Design the piece under a robot's turning part that pushes a swinging stop lever on the fixed base, and so ends the waist's travel.

Datum: the machined underside of a cast-iron lug on the turning part.

- The lug offers radii 176 to 256 mm from the waist axis, 112 mm of width and 42 mm of depth. It may be machined as the part needs.
- The lever's top is 4 mm below the datum; the lever is 32 mm high. Its pivot is 320 mm from the waist axis, and its tip reaches in to 196 mm.
- The base's face is 36 mm below the datum and mustn't be touched.
- Two things on the base reach higher, and the piece must pass between them. The base's rim ends 26 mm below the datum and reaches out to 190 mm from the waist axis. The lever's buffers are as high as the lever and begin at 250 mm.
- Worst load: a blow of about 70 kN sideways, from either direction, when the waist overruns at full speed.
- It must be replaceable after a crash. 300 a year, in dust and splashes.

A 70 kN blow shouldn't hang on screws in shear. So the dog has a foot of 52 × 72 × 16 mm, less 0.1 mm a side, that sinks flush into a pocket in the lug. The pocket's wall takes the push, and four M10 screws only hold the foot down and against tipping.

The finger stands 30 mm out of the foot. It laps the lever by 26 mm and clears the base's face by 6. The pocket is centred 220 mm from the waist axis, so the finger runs from 194 to 246 mm and passes the rim and the buffers with 4 mm to spare. Foot and finger are one piece, milled from flat bar, so there is no joint at the root.

The finger is 52 mm long radially and 26 mm wide. The lever bears on average 17 mm from the root: 70 kN × 17 mm over a section modulus of 5,300 mm³ gives about 220 MPa, which C45 carries.

The screw heads lie sunk in the foot on both sides of the finger, 2 mm clear of it, so that nothing else stands below the lug.

The part in CadQuery (millimetres):

```python
"""Waist dog, drawn upside down: z = 0 is the pocket's floor and z points down, so the lug's underside, the datum, is at z = 16. x is radial."""

import cadquery as cq

CLEARANCE = 11  # for the M10 screws
COUNTERBORE = 18
STOP_CORNER, STOP_PLAY = 7, 0.1  # corner radius; off each side of the block
DOG, DOG_FINGER = (52, 72, 16), (26, 30)  # its foot; the finger, wide and high, laps the lever by 26
SPOTS = [(13, 23), (-13, 23), (-13, -23), (13, -23)]
SINK = 10  # depth of the counterbores


def block(long, wide, high, z=0):
    """A steel block with rounded corners, smaller than its pocket by the play."""
    return (
        cq.Workplane("XY", origin=(0, 0, z))
        .rect(long - 2 * STOP_PLAY, wide - 2 * STOP_PLAY)
        .extrude(high)
        .edges("|Z")
        .fillet(STOP_CORNER - STOP_PLAY)
    )


foot = (
    block(*DOG)
    .faces(">Z")
    .workplane(origin=(0, 0, DOG[2]))
    .pushPoints(SPOTS)
    .cboreHole(CLEARANCE, COUNTERBORE, SINK)
)
finger = block(DOG[0], *DOG_FINGER, z=DOG[2])

result = foot.union(finger)
```
